This part keeps the windings off the iron at the front end of a stepper motor's stator, and holds the end turns in place. 20,000 a year.

Take z = 0 at the stack's front face, positive away from the iron. The stack is 53 mm deep. Its eight poles have necks 5.4 mm wide; the slots between them end in an octagon 50 mm across flats, with 0.8 mm corners and mouths of 2.3 mm. A second insulator comes in from the far end and fills the last 24.4 mm of each slot.

The wire is 0.7 mm, wound taut by a needle. The innermost wires lie 3.85 mm from the pole's middle, and the end turns reach z = 4.9. They must not slip inward to the rotor, 34.87 mm in diameter.

The motor's end bell leaves an octagon about 51.3 mm across flats and a floor at z = 6.5. Its bearing hub, up to 36.2 mm across, stands in the middle. Copper may reach 130 °C.

Eight slot linings on one end plate make a single moulding. PA6-GF30 stands the heat and the pull of the wire.

Each sleeve has a 0.9 mm wall and goes 28 mm into the slot, 0.6 mm short of the one from the far end. Half a degree of draft then takes 0.24 mm a side from the winding's room. One sleeve through the whole 53 mm would take 0.46 mm. Play at the root is only 0.02 mm, so the plate sits central.

The plate is 1 mm thick, with a 36.6 mm bore that clears the hub. Eight flags, from 19 mm radius outward and 10.6 mm wide, stop the end turns from slipping toward the rotor. An octagonal rim of 50.6 mm across flats holds them on the outside. Flags and rim are both 5.8 mm high: 0.9 mm above the wire and 0.7 mm below the bell's floor. The inner corners, where flags and rim meet the plate, have a 0.3 mm radius. The taut wire bends into the slots over the plate's edges. Sharp ones can cut its enamel, so they have a 0.5 mm radius along both sides of each pole's neck.

The part in FreeCAD (millimetres):

```python
"""Front insulator."""

import math
import FreeCAD as App
import Part
from FreeCAD import Vector

FRAME = 56.4
POLES = 8
BORE_D = 35
YOKE = 25  # apothem of the slots' backs
NECK_W = 5.4
SHOE_AT = 19.8
SHOE_SLOPE = 20
SLOT_MOUTH = 2.3
SLOT_R = 0.8
FRONT_SLEEVE_L = 28
SLEEVE_WALL = 0.9
SLEEVE_PLAY = 0.02  # at the root; it grows toward the tip
SLEEVE_DRAFT = 0.5
PLATE_T = 1
PLATE_BORE = 36.6
ROOT_R = 0.3
RIM_OUT, RIM_IN = 25.3, 24.25
FLAG_IN, FLAG_OUT, FLAG_W, FLAG_H = 19, 19.9, 10.6, 5.8
NECK_EDGE_IN, NECK_EDGE_OUT, NECK_EDGE_R = 20.45, 23.9, 0.5  # the plate's edges over which the taut wire bends


def tan(degrees):
    return math.tan(math.radians(degrees))


def turned(point, degrees):
    c, s = math.cos(math.radians(degrees)), math.sin(math.radians(degrees))
    return point[0] * c - point[1] * s, point[0] * s + point[1] * c


def polar(shape, start=0):
    """Copies of a shape, one per pole, around the Z axis."""
    return [shape.rotated(Vector(0, 0, 0), Vector(0, 0, 1), start + i * 360 / POLES) for i in range(POLES)]


def octagon(apothem, z=0, corner=0):
    half = 180 / POLES
    radius = apothem / math.cos(math.radians(half))
    return rounded([(*turned((radius, 0), half + i * 360 / POLES), corner) for i in range(POLES)], z)


def tapered_octagon(apothem, z, corner, height, taper):
    """An octagonal prism that narrows upward by the taper angle."""
    inward = height * tan(taper)
    return Part.makeLoft([octagon(apothem, z, corner), octagon(apothem - inward, z + height, corner - inward)], True, True)


def rounded(corners, z=0):
    """A closed wire from corners (x, y, radius)."""
    points = [Vector(x, y, z) for x, y, _ in corners]
    bends = []
    for i, corner in enumerate(points):
        radius = corners[i][2]
        if not radius:
            bends.append((corner, None, corner))
            continue
        to_last = (points[i - 1] - corner).normalize()
        to_next = (points[(i + 1) % len(points)] - corner).normalize()
        half = to_last.getAngle(to_next) / 2
        reach = radius / math.tan(half)
        middle = corner + (to_last + to_next).normalize() * (radius / math.sin(half) - radius)
        bends.append((corner + to_last * reach, middle, corner + to_next * reach))
    edges = []
    for i, (start, middle, end) in enumerate(bends):
        if middle is not None:
            edges.append(Part.Arc(start, middle, end).toShape())
        edges.append(Part.LineSegment(end, bends[(i + 1) % len(bends)][0]).toShape())
    return Part.Wire(edges)


def slot_corners(inset, mouth, radius, throat=None):
    """One winding slot about +y, set in from the iron; with a throat it runs on inward to that radius."""
    half = 180 / POLES
    sin, cos = math.sin(math.radians(half)), math.cos(math.radians(half))
    neck, back = NECK_W / 2 + inset, YOKE - inset
    shoe = SHOE_AT + NECK_W / 2 * tan(SHOE_SLOPE) + inset / math.cos(math.radians(SHOE_SLOPE))
    tip = (shoe * sin - mouth / 2) / (cos + sin * tan(SHOE_SLOPE))
    on_pole = [((neck, back), radius), ((neck, shoe - neck * tan(SHOE_SLOPE)), radius), ((tip, shoe - tip * tan(SHOE_SLOPE)), 0)]
    left = [(*turned(p, half), r) for p, r in on_pole] + ([(-mouth / 2, throat, 0)] if throat else [])
    return [(0, back / cos, radius), *left, *[(-x, y, r) for x, y, r in reversed(left)]]


def sleeve_inset(z):
    return SLEEVE_PLAY - z * tan(SLEEVE_DRAFT)


def sleeve_body(length):
    """The outside of one slot sleeve, which tapers to its tip."""
    return Part.makeLoft([rounded(slot_corners(sleeve_inset(z), 1.6, SLOT_R + 0.1), z) for z in (0, -length)], True, True)


def sleeve_room(length):
    return Part.makeLoft([rounded(slot_corners(sleeve_inset(z) + SLEEVE_WALL, SLOT_MOUTH + 0.6 - 2 * sleeve_inset(z), 0.3, BORE_D / 2 - 1), z) for z in (PLATE_T + 2 * ROOT_R, -length)], True, True)


def neck_rounding():
    """What rounds the plate's two edges along the neck of a pole that lies along +y."""
    edge = NECK_W / 2 + SLEEVE_PLAY + SLEEVE_WALL
    r, y = NECK_EDGE_R, NECK_EDGE_IN
    top = Vector(edge - r, y, PLATE_T)
    side = Vector(edge, y, PLATE_T - r)
    middle = Vector(edge - r + r * math.sqrt(0.5), y, PLATE_T - r + r * math.sqrt(0.5))
    arc = Part.Arc(top, middle, side).toShape()
    outside = Part.makePolygon([side, Vector(edge + r, y, PLATE_T - r), Vector(edge + r, y, PLATE_T + r), Vector(edge - r, y, PLATE_T + r), top])
    right = Part.Face(Part.Wire([arc] + outside.Edges)).extrude(Vector(0, NECK_EDGE_OUT - NECK_EDGE_IN, 0))
    return [right, right.mirror(Vector(0, 0, 0), Vector(1, 0, 0))]


def flag_body():
    """One flag about +y, with draft on all its sides."""
    inward = (FLAG_H - PLATE_T) * tan(SLEEVE_DRAFT)
    section = Part.makePolygon([
        Vector(FLAG_IN, 0, PLATE_T),
        Vector(FLAG_OUT, 0, PLATE_T),
        Vector(FLAG_OUT - inward, 0, FLAG_H),
        Vector(FLAG_IN + inward, 0, FLAG_H),
        Vector(FLAG_IN, 0, PLATE_T),
    ])
    ring = Part.Face(section).revolve(Vector(0, 0, 0), Vector(0, 0, 1), 180)
    front = Part.makePolygon([
        Vector(-FLAG_W / 2, 0, PLATE_T),
        Vector(FLAG_W / 2, 0, PLATE_T),
        Vector(FLAG_W / 2 - inward, 0, FLAG_H),
        Vector(inward - FLAG_W / 2, 0, FLAG_H),
        Vector(-FLAG_W / 2, 0, PLATE_T),
    ])
    return ring.common(Part.Face(front).extrude(Vector(0, FRAME / 2, 0)))


def insulator(rim_h, sleeve_l):
    """An end plate with a sleeve for each slot; a rim and eight flags keep the end turns in place."""
    body = tapered_octagon(RIM_OUT, 0, 1, rim_h, SLEEVE_DRAFT)
    body = body.cut(tapered_octagon(RIM_IN, PLATE_T, 0.5, rim_h, -SLEEVE_DRAFT))
    body = body.cut(Part.makeCylinder(PLATE_BORE / 2, PLATE_T))
    body = body.fuse(polar(flag_body())).removeSplitter()
    roots = [
        e for e in body.Edges
        if abs(e.CenterOfMass.z - PLATE_T) < 0.01 and math.hypot(e.CenterOfMass.x, e.CenterOfMass.y) > PLATE_BORE / 2 + 0.1
    ]
    body = body.makeFillet(ROOT_R, roots)
    body = body.fuse(polar(sleeve_body(sleeve_l), 180 / POLES)).removeSplitter()
    body = body.cut(polar(sleeve_room(sleeve_l), 180 / POLES))
    body = body.cut([tool for side in neck_rounding() for tool in polar(side)])
    return body.removeSplitter()


result = insulator(FLAG_H, FRONT_SLEEVE_L)
Part.show(result)
```
